The electronics of a spraying drone sit in an open-topped hub. Design the guard that spans the opening and keeps hands and knocks off them.

It lies on a flat ring whose opening is 107 mm in radius on the arm lines and about 114 mm on the bolt lines. Six M3 bolts hold it, at radius 123 mm, 30 degrees either side of each of the six arm lines. On every arm line a power plug, 15.6 mm wide, lies between radii of 59 and 71 mm. A mechanic must reach it from above and pull it with the guard in place. Assume a palm pressing on the middle with 50 N, shared all round. The ring's outer edge is at about 131 mm on the bolt lines. Rain, sun and spray mist; every gram counts. 200 a year.

The bolts lie between the arms and the plugs on them, so the guard follows the bolts: six spokes run inward through a small hexagonal ring to the centre, and the plugs stay open.

Along an arm's line the ring occupies 46.8 to 55.4 mm, just inside the plug's 59 mm. The neighbouring spokes leave about 56 mm between them at the plug's inner end, enough for fingers.

The eye inside the ring is 94 mm across its flats, and left open it would let a hand through to the electronics in the middle. So the six spokes run on to the centre, still 10 mm wide: the gaps in the eye pass no more than a 25 mm circle, for about 12 g. A single finger still goes in.

It is one flat laser-cut piece of 1.52 mm 6061-T6, anodised. The spokes are 10 mm wide. With 50 N on the very centre, each of the three crossing strips takes 16.7 N over 246 mm; held at both ends, that is 512 N mm, and over 3.85 mm³ it is 133 MPa, about half of yield. A push on one corner alone would bend it further, which I accept for the mass. Radii of 8 mm ease the corners where spokes meet ring on its outside, and radii of 3 mm those of the gaps in the eye.

The model, in CadQuery:

```python
"""Crown guard. Spans the crown's opening; its spokes lie between the arms, and leave a way to each arm's plug."""

import math
import cadquery as cq

PLATE = 1.52
M3_CLEAR = 3.4
ARMS = 6
GUARD_EYE, GUARD_W, GUARD_BOLT_R = 54, 10, 123


def sin(degrees):
    return math.sin(math.radians(degrees))


def cos(degrees):
    return math.cos(math.radians(degrees))


def polar(radius, degrees):
    return radius * cos(degrees), radius * sin(degrees)


GUARD_SPOTS = [polar(GUARD_BOLT_R, 360 / ARMS * (k + 0.5)) for k in range(ARMS)]

# One of the eye's six gaps, on an arm's line; the spokes between them cross at the centre, and keep a hand out
GAP_FROM, GAP_TO = GUARD_W / 2 / sin(180 / ARMS), GUARD_EYE * cos(180 / ARMS)
GAP_HALF = (GAP_TO - GAP_FROM) * math.tan(math.pi / ARMS)
eye_gap = (
    cq.Workplane("XY")
    .polyline([(GAP_FROM, 0), (GAP_TO, -GAP_HALF), (GAP_TO, GAP_HALF)])
    .close()
    .extrude(PLATE)
    .edges("|Z")
    .fillet(3)
)

plate = (
    cq.Workplane("XY")
    .polygon(ARMS, 2 * (GUARD_EYE + GUARD_W))
    .extrude(PLATE)
    .rotate((0, 0, 0), (0, 0, 1), 180 / ARMS)
)

# Each bar makes two opposite spokes
for k in range(ARMS // 2):
    bar = (
        cq.Workplane("XY")
        .slot2D(2 * GUARD_BOLT_R + GUARD_W, GUARD_W, 360 / ARMS * (k + 0.5))
        .extrude(PLATE)
    )
    plate = plate.union(bar)

# The corners between the spokes and the eye's rim
plate = (
    plate.edges("|Z")
    .filter(lambda e: math.hypot(e.Center().x, e.Center().y) < GUARD_EYE + GUARD_W)
    .fillet(8)
)

for k in range(ARMS):
    plate = plate.cut(eye_gap.rotate((0, 0, 0), (0, 0, 1), 360 / ARMS * k))

result = (
    plate.faces(">Z")
    .workplane(origin=(0, 0, 0))
    .pushPoints(GUARD_SPOTS)
    .hole(M3_CLEAR)
)
```
